Please design the upper skin of a drone's right inner wing panel. It runs from x = 178 to x = 859 mm, between two finished pieces whose surfaces it must continue.

The leading edge goes from y = 133 to 120, the trailing edge from −109 to −103. The section is a NACA four-digit thickness of 14%, on a parabolic mean line with 2.5% camber; the trailing edge is 1.4 mm thick in all. A lower skin meets yours on the chord plane, with a 7 mm dowel behind the front seam.

Inside, ribs at x = 400 and 630 and spanwise webs at y = 58, 21, −14 and −52 support it. They will be cut to suit your wall. Flanges at the ends give 10 and 14 mm to bond to.

At 3 g the air pulls with 0.9 kPa on average. Expect sun, rain and knocks in a van. 30 a year; costly tooling is out.

The outside has to match its neighbours, while the inside only meets glue. So I vacuum-form the skin in a hollow tool, which shapes the outer face and leaves the variation in thickness inside. For 30 a year one simple tool is enough.

Polycarbonate takes knocks and keeps its shape in the sun. Bare, it would turn brittle under ultraviolet light, so the outside gets an opaque paint that suits polycarbonate. The sheet is 1.2 mm and draws down to about 1.08 mm. Between the rearmost web and the trailing edge the skin spans up to 57 mm. At 0.9 kPa it gives 0.1 to 0.5 mm there, depending on how firmly its edges are held, and less between the webs.

The skin ends at the chord plane, so it has no undercut and lifts straight out of the tool. It is trimmed there to leave half of a 0.19 mm bond line. Each end stops 0.2 mm short of its neighbour. The skin weighs about 210 g, which is the price of a formed sheet.

The model, in FreeCAD:

```python
"""Inner upper skin right."""

import math
import FreeCAD as App
import Part
from FreeCAD import Vector

THICK, CAMBER, EDGE = 0.14, 0.025, 0.7  # thickness and camber by chord, half the trailing edge
BOOM_X = 934
ROOT_X, STUB = 178, 75  # seams where formed skins meet printed pieces
INNER_X = BOOM_X - STUB
PLAN = [(ROOT_X, 133, -109), (INNER_X, 120, -103)]  # x, leading edge, trailing edge
SKIN_SHEET = 1.2
DRAWN_TO = 0.9
SKIN = SKIN_SHEET * DRAWN_TO
GLUE, BOND = 0.1, 0.19  # bond line on a seat, and on a formed skin


def edges_at(x):
    """The wing's leading and trailing edge at x."""
    a, b = PLAN
    return tuple(p + (q - p) * (x - a[0]) / (b[0] - a[0]) for p, q in zip(a[1:], b[1:]))


def foil_z(u, depth, side):
    """Height of the upper (1) or lower (-1) face at the share u of the chord: a NACA four-digit section."""
    half = 5 * THICK * depth * (0.2969 * u ** 0.5 - 0.126 * u - 0.3516 * u ** 2 + 0.2843 * u ** 3 - 0.1036 * u ** 4) + EDGE * u
    return side * half + 4 * CAMBER * depth * u * (1 - u)


def foil_points(le, te, wall=0, count=14):
    """(y, z) along the upper face from the leading edge to the trailing edge, wall inside it."""
    def at(k):
        u = 1 - math.cos(math.pi * k / count / 2)
        return le - u * (le - te), foil_z(u, le - te, 1 if k >= 0 else -1)
    points = []
    for k in range(count + 1):
        (y, z), (y0, z0), (y1, z1) = at(k), at(k - 0.01), at(k + 0.01)
        step = wall / math.hypot(y1 - y0, z1 - z0)
        points.append((y - step * (z1 - z0), z + step * (y1 - y0)))
    return points


def half_foil(x, le, te, skirt, wall):
    """The upper face of a section, carried on past the chord plane by a drafted skirt."""
    points = [Vector(x, y, z) for y, z in foil_points(le, te, wall)]
    nose, end = points[0], points[-1]
    curve = Part.BSplineCurve()
    curve.interpolate(Points=points, Parameters=[float(k) for k in range(len(points))])
    lines = Part.makePolygon([
        end,
        Vector(x, end.y - skirt / 15, -skirt),
        Vector(x, nose.y + skirt / 15, -skirt),
        nose,
    ])
    return Part.Wire([curve.toShape()] + lines.Edges)


def wing_half(x0, x1, wall=0, skirt=3):
    return Part.makeLoft([half_foil(x, *edges_at(x), skirt, wall) for x in (x0, x1)], True, True)


def wing_skin(x0, x1):
    skin = wing_half(x0 + 2 * GLUE, x1 - 2 * GLUE)
    skin = skin.cut(Part.makeBox(x1 - x0, 400, 20 + BOND / 2, Vector(x0, -200, -20)))
    return skin.cut(wing_half(x0 - 5, x1 + 5, SKIN))


result = wing_skin(ROOT_X, INNER_X)
Part.show(result)
```
